- The part closes the top of a drone's centre frame, 46 mm above the lower deck. Positions in mm from the centre.
- Arm clamps beneath it, on the four diagonals: M4 bolts at radii 90 and 144, 26 either side of the diagonal, and a 4 mm dowel at radius 90.
- At full thrust each arm pushes inward on it with 4 kN.
- Blocks over the legs: M4 at (±107, ±48), (±107, ±62), (±123, ±55). Posts: M4 at (0, ±122).
- A power board, 120 mm across its flats with its corners cut at 58 from the centre, lies below. It must come out upward without dismantling the frame.
- A controller deck is screwed on from above with M3 at (±57, ±49); nobody can hold a nut underneath.
- A canopy covers it, with inner walls 133 mm or more from the centre.
- 200 a year.

The power board decides this plate. It needs an opening in the middle of a part that is squeezed from four corners, so the plate becomes a ring.

The hatch is an octagon 124 mm across, 2 mm clear of the board on each side. Its corners are cut at 69 mm from the centre, which leaves metal for the deck's fixings beside them. Those holes are 4.2 mm, for clinch nuts that stay in the plate.

Outside, the plate is 260 mm square with its corners cut at 155 mm. At the hatch's middle, 127 mm of width remains after the post holes. Two arms press across that line with 2 × 4 × 0.707 = 5.7 kN; over 127 × 2 mm that is a mean of 22 MPa. So 2 mm of 6061-T6 is enough, and the posts and leg blocks steady its strips against buckling.

It is laser-cut flat, tumbled and anodised.

CAD program (build123d, mm):

```python
"""Top plate."""

import math
from build123d import *

ARM_Z = 630  # arm axis above the floor
ARM_ANGLES = (45, 135, 225, 315)
CLEAR = {3: 3.4, 4: 4.5, 5: 5.5, 6: 6.6}
PLATE_T, PLATE_GAP = 2, 46
PLATE_HALF, PLATE_CORNER = 130, 155  # centre to the sides and to the cut corners
BELLY_Z = ARM_Z - PLATE_GAP / 2 - PLATE_T
ROOT_R, ROOT_BOLT = (90, 144), 26
POST_R = 122
HATCH_HALF, HATCH_CORNER = 62, 69  # the power board comes out through it
DECK_SCREW = (57, 49)
CLINCH_HOLE = 4.2
LEG_SPLAY = 14
LEG_Y = 55
SKID_X = 286
SKID_Z = 20
LEG_X = SKID_X - (BELLY_Z - SKID_Z) * math.tan(math.radians(LEG_SPLAY))
LEG_SOCKET_SCREWS = [(-33, -7), (-33, 7), (-17, 0)]


def outline(points):
    """A flat face through corners (u, v) or (u, v, radius)."""
    if sum(a[0] * b[1] - b[0] * a[1] for a, b in zip(points, [*points[1:], points[0]])) < 0:
        points = points[::-1]
    face = Face(Wire.make_polygon([(p[0], p[1], 0) for p in points]))
    for u, v, radius in [p for p in points if len(p) > 2 and p[2]]:
        face = face.fillet_2d(radius, [min(face.vertices(), key=lambda corner: math.hypot(corner.X - u, corner.Y - v))])
    return face


def octagon(x, y, cut, radius=0):
    quarter = [(x, y - cut), (x - cut, y)]
    half = quarter + [(-u, v) for u, v in quarter[::-1]]
    return outline([(u, v, radius) for u, v in half + [(-u, -v) for u, v in half]])


def polar(radius, angle, z=0):
    return Vector(radius * math.cos(math.radians(angle)), radius * math.sin(math.radians(angle)), z)


ROOT_BOLTS = [polar(r, a) + polar(t, a + 90) for a in ARM_ANGLES for r in ROOT_R for t in (-ROOT_BOLT, ROOT_BOLT)]
DOWEL_HOLES = [polar(ROOT_R[0], a) for a in ARM_ANGLES]
POST_HOLES = [polar(POST_R, a) for a in (90, 270)]
SOCKET_HOLES = [Vector(s * (LEG_X + u), s * (y + v)) for s in (1, -1) for y in (LEG_Y, -LEG_Y) for u, v in LEG_SOCKET_SCREWS]
DECK_HOLES = [Vector(x * DECK_SCREW[0], y * DECK_SCREW[1]) for x in (-1, 1) for y in (-1, 1)]


def plate_outline():
    return octagon(PLATE_HALF, PLATE_HALF, 2 * PLATE_HALF - PLATE_CORNER * math.sqrt(2), 6)


PIN_HOLE = 4.2

with BuildPart() as plate:
    with BuildSketch():
        add(plate_outline())
        add(octagon(HATCH_HALF, HATCH_HALF, 2 * HATCH_HALF - HATCH_CORNER * math.sqrt(2), 10), mode=Mode.SUBTRACT)
        with Locations(*ROOT_BOLTS, *POST_HOLES, *SOCKET_HOLES):
            Circle(CLEAR[4] / 2, mode=Mode.SUBTRACT)
        with Locations(*DECK_HOLES):
            Circle(CLINCH_HOLE / 2, mode=Mode.SUBTRACT)
        with Locations(*DOWEL_HOLES):
            Circle(PIN_HOLE / 2, mode=Mode.SUBTRACT)
    extrude(amount=PLATE_T)

result = plate.part
```
